This lid covers a robot controller that pupils look into, plug into and build toy bricks on (studs 4.8 mm, pitch 8).

Datum: on the main board's top face, midway across and 48.6 mm behind its front edge, y rearward. The board is 64 × 99 mm; 2.2 mm tapping screws come up through it, and stand 6.3 mm above it, at (±13, −38.5) and (±11.5, 45.5). Five sockets a side, 13.2 mm wide and 12.7 high, stand at 15 mm pitch from y = −37.5, between x = 19.2 and 33.4. Two motor sockets, 13.9 mm wide and 4.8 high, face forward at x = ±7.2. At y = 40.5 a USB socket, 12 mm wide, faces +x and a power jack, 10 mm wide, faces −x; both are 11 mm high.

An upper board, 31.6 × 68 mm, from y = −33 to 35, is only plugged on; its top is 10 mm up. It carries lamps on a ring of 11.5 mm radius about y = 19 and a switch at y = −18, under a loose 12.6 mm button with a 15.4 mm flange. It also has a microphone at (10, −2), a buzzer at (−9, −3) and a reset switch at (11.5, −27).

50,000 a year, used indoors.

Everything inside should be seen, so the lid is moulded in clear polycarbonate with 1.5 mm walls. It is 18.6 mm high from rim to roof, and 20.3 mm over the rear studs.

The sockets are enclosed already, so I leave them in open bays, 14 mm wide with a 1 mm fin between two. The lid then narrows to a spine over the upper board and widens again at the rear for USB and power. Notches in the rim pass those plugs and the motor plugs.

Four bosses with 1.8 mm pilots take the screws from below. Four ribs end 0.3 mm over the upper board, so it can't work off its pins.

Over the lamps the roof sinks by 5.3 mm into a well that takes a 2 × 2 brick on four studs and brings the light close to it. Eight more studs stand at the rear.

The button's hole is 13.1 mm, so its flange keeps it in, and a 1 mm dish guides the finger. Small holes serve microphone, buzzer and a pen's tip for the reset, and eight slots let warm air out.

CAD program (build123d, mm):

```python
"""Case lid. Its rim lies at z = 0, which is 0.3 mm above the main board's top face; x and y are the brief's."""

import functools
import math
from build123d import *

GRID = 8
BOX_DRAFT = 0.6
TAPPING_PILOT = 1.8
TAPPING_BOSS = 4.4
CASE_HALF = [(16.5, -50.5), (19, -48), (32.6, -47.3), (34, -45.9), (34, 50.5), (32, 52.5)]
CASE_WALL, CASE_DRAFT = 1.5, 1
BOARD_T = 1.6
MAIN_Z = 3.8  # underside of the main board, above the face that the case stands on
LID_GAP = 0.3
LID_Z = MAIN_Z + BOARD_T + LID_GAP
LID_H = 18.6
ROOF_HALF = [(36, -5), (36, 10.6), (31, 14.3), (16, LID_H)]
ROOF_SIDE = [(-53, -5), (-53, 11.3), (-39, 20.7), (49.2, 20.7), (54, 15.9), (54, -5)]
SPINE = 17.2
BAY_END = 30.9
CASE_SCREWS = [(s * x, y) for x, y in ((13, -38.5), (11.5, 45.5)) for s in (1, -1)]
CASE_PILOT_L = 7.5
PORT_PITCH = 15
PORT_FIRST = -37.5
PORT_WINDOW = 13.6
PORT_Y = [PORT_FIRST + k * PORT_PITCH for k in range(5)]
MOTOR_PORT_X = 7.2
REAR_PORT_Y = 40.5
WELL_Y, WELL_DEPTH = 19, 5.3
WELL_TOP = [(7, -17), (15, -8), (11.5, 12), (6, 14.5)]
WELL_FLOOR = [(6.75, -9.75), (9.75, -6.75), (9.75, 6.75), (6.75, 9.75)]  # clears the corners of a 2 x 2 toy brick, 15.8 square
BUTTON_Y = -18
BUTTON_D = 12.6
DISH, DISH_DEPTH = [(4, -13.5), (8.5, -10), (9, 8), (4, 11)], 1
SCOOP, SCOOP_DEPTH = [(10, -47), (10, -39), (7, -35.5)], 0.5  # a shallow panel over the brow
BRICK_D, BRICK_H, BRICK_ROWS = 4.8, 1.7, (40, 48)  # toy-brick studs at 8 pitch
VENT_X, VENT_Y, VENT_PITCH, VENTS, VENT = 22, 40, 4, 4, (8.5, 1.5)
CHEEK = [(20.5, 20), (20.5, 11.5), (25, 7), (30, 7.5), (31.5, 12), (31.5, 20)]  # facet in each front corner
RESET_AT, MIC_AT, BUZZER_AT, PINHOLE, RESET_HOLE = (11.5, -27), (10, -2), (-9, -3), 2, 3.5
KEEPER_X, KEEPER_Y, KEEPER_T, KEEPER_GAP = 14.3, (-30, 30), 1.2, 0.3  # ribs in the lid that keep the ring board on its sockets
BOARD_SOCKET_H = 6.4
BOARD_HEADER_H = 2
RING_Z = MAIN_Z + BOARD_T + BOARD_SOCKET_H + BOARD_HEADER_H
PH_SOCKET = (13.9, 7.6, 4.8)
USB = (12, 16.3, 11)  # USB type B
POWER_JACK = (10, 13, 11)
LOW = (Align.CENTER, Align.CENTER, Align.MIN)
SIDES = (1, -1)


def both_sides(half):
    """A closed outline from its +x half."""
    return [*half, *[(-x, *rest) for x, *rest in reversed(half)]]


def outline(points):
    """A face from corners (x, y) or (x, y, radius)."""
    with BuildSketch(mode=Mode.PRIVATE) as sketch:
        corners = [p[:2] for p in points]
        clockwise = sum(a[0] * b[1] - a[1] * b[0] for a, b in zip(corners, corners[1:] + corners[:1])) < 0
        Polygon(*(corners[::-1] if clockwise else corners), align=None)
        for x, y, *radius in points:
            if radius and radius[0]:
                fillet(sketch.vertices().sort_by_distance((x, y, 0))[0], radius[0])
    return sketch.sketch


def grown(half, by=0.0):
    """A symmetric face from its +x half, with its edges moved outward."""
    with BuildSketch(mode=Mode.PRIVATE) as shape:
        add(outline(both_sides(half)))
        if by:
            offset(amount=by, kind=Kind.INTERSECTION)
    return shape.sketch


def pad(x0, x1, y0, y1, z0, z1, draft=BOX_DRAFT):
    """A drafted block that grows from z0 to z1."""
    with BuildPart(mode=Mode.PRIVATE) as block:
        with BuildSketch(Plane.XY.offset(z0)):
            with Locations(((x0 + x1) / 2, (y0 + y1) / 2)):
                Rectangle(abs(x1 - x0), abs(y1 - y0))
        extrude(amount=z1 - z0, taper=draft)
    return block.part


def post(x, y, d, z0, z1):
    """A drafted round that grows from z0 to z1, where it is d across."""
    root = d / 2 + abs(z1 - z0) * math.tan(math.radians(BOX_DRAFT))
    return Solid.make_cone(root, d / 2, abs(z1 - z0), Plane((x, y, z0), z_dir=(0, 0, z1 - z0)))


def case_plan(inset=0.0):
    return grown(CASE_HALF, -inset)


def roof(inset=0.0):
    """What lies under the lid's facets."""
    with BuildPart(mode=Mode.PRIVATE) as under:
        for plane, points, mode in ((Plane.XZ, both_sides(ROOF_HALF), Mode.ADD), (Plane.YZ, ROOF_SIDE, Mode.INTERSECT)):
            with BuildSketch(plane):
                add(outline(points))
                if inset:
                    offset(amount=-inset, kind=Kind.INTERSECTION)
            extrude(amount=60, both=True, mode=mode)
    return under.part


def lid_hollows(grow=0.0):
    """The well over the ring of lamps and the dish round the button; grown by the wall, they are the same seen from inside."""
    with BuildPart(mode=Mode.PRIVATE) as hollows:
        loft([Pos(0, WELL_Y, LID_H - WELL_DEPTH - grow) * grown(WELL_FLOOR, 0.5 * grow), Pos(0, WELL_Y, LID_H) * grown(WELL_TOP, 1.25 * grow)])
        loft([Pos(0, BUTTON_Y, LID_H - DISH_DEPTH - grow) * grown(DISH, 0.5 * grow - 0.6), Pos(0, BUTTON_Y, LID_H) * grown(DISH, 1.3 * grow)])
    return hollows.part


@functools.cache
def lid_room():
    """All that the core forms in the lid, but for the screws' pilots: its inside and the notches for the plugs."""
    front, rear, side = CASE_HALF[0][1] + CASE_WALL, CASE_HALF[-1][1] - CASE_WALL, CASE_HALF[-2][0] - CASE_WALL
    plan = both_sides([(SPINE - 1.3, front), (SPINE, front + 1.3), (SPINE, BAY_END), (side, BAY_END), (side, rear - 1.1), (side - 1.1, rear)])
    with BuildPart(mode=Mode.PRIVATE) as room:
        extrude(outline(plan), LID_H, taper=CASE_DRAFT)
        add(roof(CASE_WALL), mode=Mode.INTERSECT)
        add(lid_hollows(CASE_WALL), mode=Mode.SUBTRACT)
        keeper_z = RING_Z + BOARD_T + KEEPER_GAP - LID_Z
        add([pad(s * KEEPER_X, s * (SPINE + 0.5), y - KEEPER_T / 2, y + KEEPER_T / 2, LID_H, keeper_z) for s in SIDES for y in KEEPER_Y], mode=Mode.SUBTRACT)
        notches = [((0, front - 10), (2 * MOTOR_PORT_X + PH_SOCKET[0] + 1.4, 22), PH_SOCKET[2]), ((side + 10, REAR_PORT_Y), (24, USB[0] + 2), USB[2]),
                   ((-side - 10, REAR_PORT_Y), (24, POWER_JACK[0] + 2), POWER_JACK[2])]
        for at, size, high in notches:
            with BuildSketch():
                with Locations(at):
                    Rectangle(*size)
            extrude(amount=high + 0.1, taper=3)
    return room.part


def lid_bosses():
    """The four screw bosses"""
    with BuildPart(mode=Mode.PRIVATE) as bosses:
        add([post(x, y, TAPPING_BOSS, LID_H - CASE_WALL + 0.3, -LID_GAP) for x, y in CASE_SCREWS])
        with Locations(*[(x, y, -LID_GAP) for x, y in CASE_SCREWS]):
            Cylinder(TAPPING_PILOT / 2, CASE_PILOT_L, align=LOW, mode=Mode.SUBTRACT)
    return bosses.part


with BuildPart() as scoop:
    extrude(Plane.XY.offset(LID_H) * grown(SCOOP), -LID_H / 2, taper=CASE_DRAFT)
    add(roof(SCOOP_DEPTH), mode=Mode.SUBTRACT)
with BuildPart() as lid:
    extrude(case_plan(), LID_H + 1, taper=CASE_DRAFT)
    add(roof(), mode=Mode.INTERSECT)
    add([lid_hollows(), scoop.part], mode=Mode.SUBTRACT)
    add(lid_room(), mode=Mode.SUBTRACT)
    add(lid_bosses())
    with BuildSketch(Plane.XY.offset(LID_H)):  # a bay for each socket, with a fin between two
        with Locations(*[(s * (SPINE + CASE_WALL + 10), y) for s in SIDES for y in PORT_Y]):
            Rectangle(20.4, PORT_WINDOW + 0.4)
    extrude(amount=-LID_H, taper=BOX_DRAFT, mode=Mode.SUBTRACT)
    for s in SIDES:
        with BuildSketch(Plane((0, -46.5, 0), x_dir=(1, 0, 0), z_dir=(0, -1, 0.04))):
            add(outline([(s * x, z) for x, z in CHEEK]))
        extrude(amount=3, mode=Mode.SUBTRACT)
    studs = [((k - 1.5) * GRID, y, LID_H) for k in range(4) for y in BRICK_ROWS]
    studs += [(x * GRID / 2, WELL_Y + y * GRID / 2, LID_H - WELL_DEPTH) for x in SIDES for y in SIDES]
    with Locations(*studs):
        Cylinder(BRICK_D / 2, BRICK_H, align=LOW)
    with BuildSketch(Plane.XY.offset(LID_H)):
        with Locations((0, VENT_Y)), GridLocations(2 * VENT_X, VENT_PITCH, 2, VENTS):
            SlotOverall(*VENT)
        with Locations(MIC_AT, BUZZER_AT):
            Circle(PINHOLE / 2)
        with Locations(RESET_AT):  # a pen's tip reaches the reset switch
            Circle(RESET_HOLE / 2)
        with Locations((0, BUTTON_Y)):
            Circle(BUTTON_D / 2 + 0.25)
    extrude(amount=-6, mode=Mode.SUBTRACT)

result = lid.part
```
